Glass sandwiches stand packed in a casting box, and the pack must end within 0.5 mm of a set depth. Loose sheets make up the difference. This is the thicker of two kinds.

- Together the two kinds must give every thickness from 0.5 to 7.5 mm in steps of 0.5.
- The thinner kind is 0.5 mm, with three in a set. There may be no more than three of this kind.
- They stand upright between or behind glass plates 180 wide and 160 high, in a room 182 by 161.
- Both kinds should share their tooling.
- Handled wet; gel solution, weak detergent, 4 to 45 °C.
- 1,500 of this kind a year.

Three thin sheets reach 1.5 mm, so the next step needed is 2 mm, and that is this sheet's thickness. Three of them with the three thin ones give every half millimetre up to 7.5.

The outline matches the glass, 180 x 160, so the sheet backs the plates right to their edges and fits the room with the same play. Corners of 3 mm radius are kinder to wet hands, and a steel-rule die bends round them easily.

Polycarbonate is tough enough to be die-cut at 2 mm, where acrylic would crack, and it stands water and weak detergent. The same die cuts the 0.5 mm sheets, so one cheap tool serves both kinds.

The part in CadQuery (millimetres):

```python
"""Thick filler sheet."""

import cadquery as cq

PLATE_W = 180
PLATE_H = 160
THICK_SHEET_T = 2
SHEET_R = 3
thickness = THICK_SHEET_T

result = (
    cq.Workplane("XY")
    .rect(PLATE_W, PLATE_H)
    .extrude(thickness)
    .edges("|Z")
    .fillet(SHEET_R)
)
```
